In a small robot arm, a servo at the shoulder moves the forearm from a distance. This link carries the motion from the servo's crank to the forearm's tail.

- Two parallel M4 pins, 148 mm apart. The link turns freely on both.
- The crank's pin runs on a 54 mm radius. The angle between crank and link goes from 20° to 155°.
- The servo stalls at 1.08 N m in either direction, at any angle, and nothing may break.
- Crank and tail leave a slot 5.7 mm wide for the link.
- At full opening, screw heads on the crank come within 8.5 mm of the line between the pins.
- Splashes of soft drink, wiped off with a damp cloth.
- 300 a year.

The worst load comes at 20°, where the pin's lever is shortest: 1.08 / (0.054 x sin 20°) = 58 N, in pull or push. Pull is harmless, at 58 / 39 mm² = 1.5 MPa beside a pin hole. Push decides the section.

In acrylic, 8 mm wide and 5 mm thick, the link buckles at π² x 3000 x 83.3 / 148² = 113 N, about twice the load. In 4 mm sheet it would buckle at 58 N. The 5 mm sheet leaves 0.7 mm of side play in the slot.

It is laser-cut as a straight bar, so the force runs along its middle. At 8 mm wide it passes the crank's screw heads with 4.5 mm to spare. The eyes are 12 mm across, which keeps nearly as much section beside the 4.2 mm holes as the shank has, and 6 mm fillets blend them in.

CAD program (CadQuery, mm):

```python
"""Drive rod."""

import cadquery as cq

THICK = 5
M4_HOLE = 4.2
LOWER_ARM = 148
ROD_W = 8
EYE_R = 6

length = LOWER_ARM
eyes = [(0, 0), (length, 0)]

rod = (
    cq.Workplane("XY")
    .box(length, ROD_W, THICK, centered=(False, True, False))
    .union(cq.Workplane("XY").pushPoints(eyes).circle(EYE_R).extrude(THICK))
    # the four corners where the rod runs into its eyes
    .edges("|Z")
    .edges(">Y or <Y")
    .fillet(EYE_R)
    .faces(">Z")
    .workplane(origin=(0, 0, 0))
    .pushPoints(eyes)
    .hole(M4_HOLE)
)

result = rod
```
